A spigot joins a bent brass spout to the neck of a kitchen tap, so that the spout can swing but not lift out. Let z = 0 be the lower end of the spout's tube, which has a 27 mm bore. Below it the spigot turns in two 22 mm plastic bearings, at z = 0 to -11.5 and -21.5 to -31.5, and between them the tip of a 3 mm screw reaches in from the back at z = -16.5, to 9.5 mm from the axis. From z = -31.5 to -37.5 a fixed lug, 70 degrees wide and centred at the back, reaches in to a radius of 8.8 mm and must stop the swing 55 degrees each way. A 16.8 mm plastic liner with the hose passes through. Worst loads are 23 N m of bending at the upper bearing and 700 N against the lug; the spout should stay where it is left. 20,000 a year.

All the round faces should be concentric, so the spigot is turned from hollow CW617N brass bar, and only the slot and the foot are milled. Its collar enters the tube for 12 mm with 0.1 mm of gap all round, right for silver solder. Above, the 17 mm bore opens into a funnel for the hose plug.

The journal is 21.9 mm. A groove in the middle of the lower bearing holds a 1.5 mm O-ring, whose friction keeps the spout in place.

A 4 mm slot across the back takes the keeper screw. It is deep enough for about 60 degrees each way, so the screw never acts as the stop. It also opens the section: 14 N m there gives about 75 MPa, the highest stress in the piece.

Below the journal only the front half of the ring is left. Its two edges meet the lug after 55 degrees. They touch it on just 11 mm2, which means 64 MPa at 700 N.

The model, in OpenSCAD:

```openscad
// Spigot.

$fn = 96;

NECK_Z = 176;
TUBE_D = 30;
RIM_T = 1.5;
SPOUT_Z = NECK_Z + RIM_T;
TUBE_WALL = 1.5;
JOURNAL_D = 22;
SPIGOT_BORE = 17;
BUSH_L = 10;
BORE_DEPTH = 30;
LAP = 12;
// the spigot's half-round foot meets a lug in the neck
STOP_H = 6;
STOP_Z = NECK_Z - BORE_DEPTH;
FOOT_TOP = -BORE_DEPTH - 1;
KEEPER_Z = NECK_Z - BORE_DEPTH / 2;
SLOT_W = 4;
SLOT_Y = 3.2;

// Up the foot and the journal, past its O-ring groove, over the collar (z = 0) and into the funnel.
function spigot_profile() =
    let (
        r = JOURNAL_D / 2 - 0.05,
        collar = TUBE_D / 2 - TUBE_WALL - 0.1,
        groove = STOP_Z - SPOUT_Z + BUSH_L / 2
    )
    [
        [r - 0.3, STOP_Z - STOP_H - SPOUT_Z],
        [r - 0.3, FOOT_TOP],
        [r, FOOT_TOP + 1.2],
        [r, groove - 1],
        [r - 1.2, groove - 1],
        [r - 1.2, groove + 1],
        [r, groove + 1],
        [r, 0],
        [collar, 0],
        [collar, LAP],
        [collar - 1.5, LAP],
        [SPIGOT_BORE / 2, LAP - 6]
    ];

profile = spigot_profile();

module keeper_slot() {
    translate([-TUBE_D / 2, SLOT_Y, KEEPER_Z - SPOUT_Z - SLOT_W / 2])
        cube([TUBE_D, JOURNAL_D, SLOT_W]);
}

module foot_cut() {
    translate([-TUBE_D / 2, 0, FOOT_TOP - 2 * STOP_H])
        cube([TUBE_D, JOURNAL_D, 2 * STOP_H]);
}

module spigot() {
    difference() {
        rotate_extrude()
            polygon(concat([[SPIGOT_BORE / 2, profile[0][1]]], profile));
        keeper_slot();
        foot_cut();
    }
}

spigot();
```
